Inside the right arm of a serving figure, one member carries half of a tray frame. Datum: the shoulder point; distances are forward, inward (to the robot's middle) and down.

- Shoulder: a block with a 20.5 mm bore, leaning so that the arm runs down and 17° forward. An M6 screw crosses the bore sideways, 12 mm above the datum along it.
- Elbow: where the arm's lines meet, 74 forward and 242 down. From there the forearm is level and turned 7° inward.
- Hand: two upright M6 screws from above, 245 and 285 mm from the elbow. Each clamps a spacer 12 mm in diameter, whose foot stands 234 down.
- Slim covers slide on from both ends and are bonded.
- Load: 80 N, 310 forward; when someone leans on the middle of the tray's front rim, another 125 N, 450 forward.
- 120 a year.

Leaning on the tray decides the size. At the shoulder the two loads make 25 + 56 = 81 N m. A round steel bar of 20 mm has a section modulus of 785 mm³, so it sees 103 MPa, well under the 225 of mild steel this thick. It also fits the block's bore.

One bent rod needs no weld at the elbow, where a joint would carry much of that moment. The bend has a 40 mm radius on the centre line, twice the bar's diameter.

The rod starts 24 mm above the shoulder point, so that the cross screw's M6 thread has steel round it, and ends 301 mm past the elbow, 16 mm beyond the last hand screw. Both hand holes are tapped M6. A spacer would rock on a round bar, so each stands on a spot face 13 mm wide and 2 mm deep. The rod is zinc-plated.

The model, in CadQuery:

```python
"""Right arm core."""

import math
import cadquery as cq

SHOULDER_Z, ELBOW_Z = 1117, 875
LEAN, TOE_IN = 17, 7  # upper arm forward, forearm inward
BLOCK_PIN_Z = 12
FOREARM_L = 215
CORE_D, CORE_R, CORE_ABOVE, CORE_PAST = 20, 40, 24, 86
HAND_SCREWS = (30, 70)
SPOT_D, SPOT_DEPTH = 13, 2  # each spacer stands on a spot face in the arm's core
ARM_UP = cq.Vector(0, math.sin(math.radians(LEAN)), math.cos(math.radians(LEAN)))
UPPER_L = (SHOULDER_Z - ELBOW_Z) / ARM_UP.z
FORWARD = cq.Vector(math.sin(math.radians(TOE_IN)), -math.cos(math.radians(TOE_IN)), 0)


def arm_core():
    """The right arm's steel rod, about its shoulder."""
    start, corner = ARM_UP * CORE_ABOVE, ARM_UP * -UPPER_L
    end = corner + FORWARD * (FOREARM_L + CORE_PAST)
    down = ARM_UP * -1
    setback = CORE_R * math.tan(down.getAngle(FORWARD) / 2)
    bend_start, bend_end = corner + ARM_UP * setback, corner + FORWARD * setback
    line = cq.Wire.assembleEdges(
        [
            cq.Edge.makeLine(start, bend_start),
            cq.Edge.makeTangentArc(bend_start, down, bend_end),
            cq.Edge.makeLine(bend_end, end),
        ]
    )
    core = cq.Workplane(cq.Plane(start, (1, 0, 0), ARM_UP)).circle(CORE_D / 2).sweep(line)

    block_pin = (
        cq.Workplane("YZ", origin=(ARM_UP * BLOCK_PIN_Z).toTuple())
        .circle(3)  # M6
        .extrude(CORE_D, both=True)
    )

    spots = [(FORWARD * (FOREARM_L + place)).toTuple()[:2] for place in HAND_SCREWS]
    forearm = cq.Workplane("XY", origin=corner.toTuple())
    hand_screws = forearm.pushPoints(spots).circle(3).extrude(CORE_D, both=True)  # M6
    spot_faces = (
        forearm.workplane(offset=CORE_D / 2 - SPOT_DEPTH)
        .pushPoints(spots)
        .circle(SPOT_D / 2)
        .extrude(CORE_D)
    )
    return core.cut(block_pin).cut(hand_screws).cut(spot_faces)


result = arm_core()
```
